In a zoom microscope, a lens carriage slides down a hardened 5 mm rod until a stop at the knob ends its travel; a second stop is wanted on the rod itself, to catch the carriage 0.4 mm further on if the knob has slipped. At the end of travel the carriage's flat end stands 4.6 mm above a fixed deck, measured along the rod, and the deck lies 5.5 degrees out of square to it; a radius of 6 mm about the rod's axis is free, and a tool reaches the place from behind once the rod is in. The stop takes about 6 N (70 N mm at the knob over an 11 mm pinion radius), works at 10 to 40 C, and must be adjustable along the rod, with 2,500 needed a year.

The stop must be set after the rod is in, so I make it a plain ring with one M2 set screw, which is reached from behind. It is turned from brass C360, which cuts freely and takes a small thread well.

The bore of 5.02 mm slides on the 5 mm rod. The outside is 10 mm, so the wall is 2.5 mm thick and gives the M2 screw about six turns of its 0.4 mm pitch.

The length follows from the gap. Of the 4.6 mm, 0.4 mm stays free under the carriage, and the sloping deck takes 5 x sin 5.5 = 0.5 mm at the ring's edge. That leaves 3.7 mm, and the ring is 3.5 mm long. The screw sits at mid-length, with 0.75 mm of brass on each side of its thread.

The model, in build123d:

```python
"""Stop ring."""

from build123d import *

X = Vector(1, 0, 0)
Y = Vector(0, 1, 0)
CUT = Mode.SUBTRACT
PITCH = {2: 0.4, 2.5: 0.45, 3: 0.5, 4: 0.7, 5: 0.8, 6: 1, 7: 0.75, 22: 0.5, 26: 1}


def seat(at, out):
    """A place whose z points out of the face that it lies on."""
    out = Vector(out)
    return Plane(at, Y.cross(out) if abs(out.Y) < 0.7 else X - out * out.X / out.length**2, out).location


def hole(place, d, depth, tap=False, ream=False, sink=0):
    return dict(place=place, d=d, depth=depth, tap=tap, ream=ream, sink=sink)


def broken(outer, inner=(), edge=0.3):
    """A turned profile, as (diameter, height) up the outside and up the bore, with its square ends chamfered; a bore of 10 mm or less keeps them square."""
    def chamfered(chain, step):
        (d0, z0), (d1, z1) = chain[0], chain[-1]
        foot = [(d0 + step, z0), (d0, z0 + edge)] if chain[1][0] == d0 else chain[:1]
        head = [(d1, z1 - edge), (d1 + step, z1)] if chain[-2][0] == d1 else chain[-1:]
        return [*foot, *chain[1:-1], *head]
    return chamfered(outer, -2 * edge), chamfered(inner, 2 * edge) if inner and inner[0][0] > 10 else inner


STOP_RING = broken([(10, 0), (10, 3.5)], [(5.02, 0), (5.02, 3.5)])


def turned(outer, inner=()):
    with BuildPart() as body:
        with BuildSketch(Plane.XZ):
            Polygon(*[(d / 2, z) for d, z in (*outer, *(inner or [(0, outer[0][1]), (0, outer[-1][1])])[::-1])], align=None)
        revolve(axis=Axis.Z)
    return body.part


def hole_form(place, d, depth, tap, ream, sink):
    """It ends in the drill's point; under a thread the core hole runs on for three pitches."""
    pitch = PITCH[d] if tap else 0
    mouth = [(sink + 0.6, 0.3), (d, (d - sink) / 2)] if sink else [(d, 0.6)]
    core = [(d - pitch, -depth), (d - pitch, -depth - 3 * pitch)] if tap else []
    return place * turned([*mouth, (d, -depth), *core], [(0, mouth[0][1]), (0, -depth - 3 * pitch - 0.3 * (d - pitch))])


STOP_RING_HOLES = [hole(seat((0, 5, 1.75), Y), 2, 3, tap=True)]
blank = turned(*STOP_RING)
holes = STOP_RING_HOLES

with BuildPart() as body:
    add(blank)
    add([hole_form(**h) for h in holes], mode=CUT)

result = body.part
```
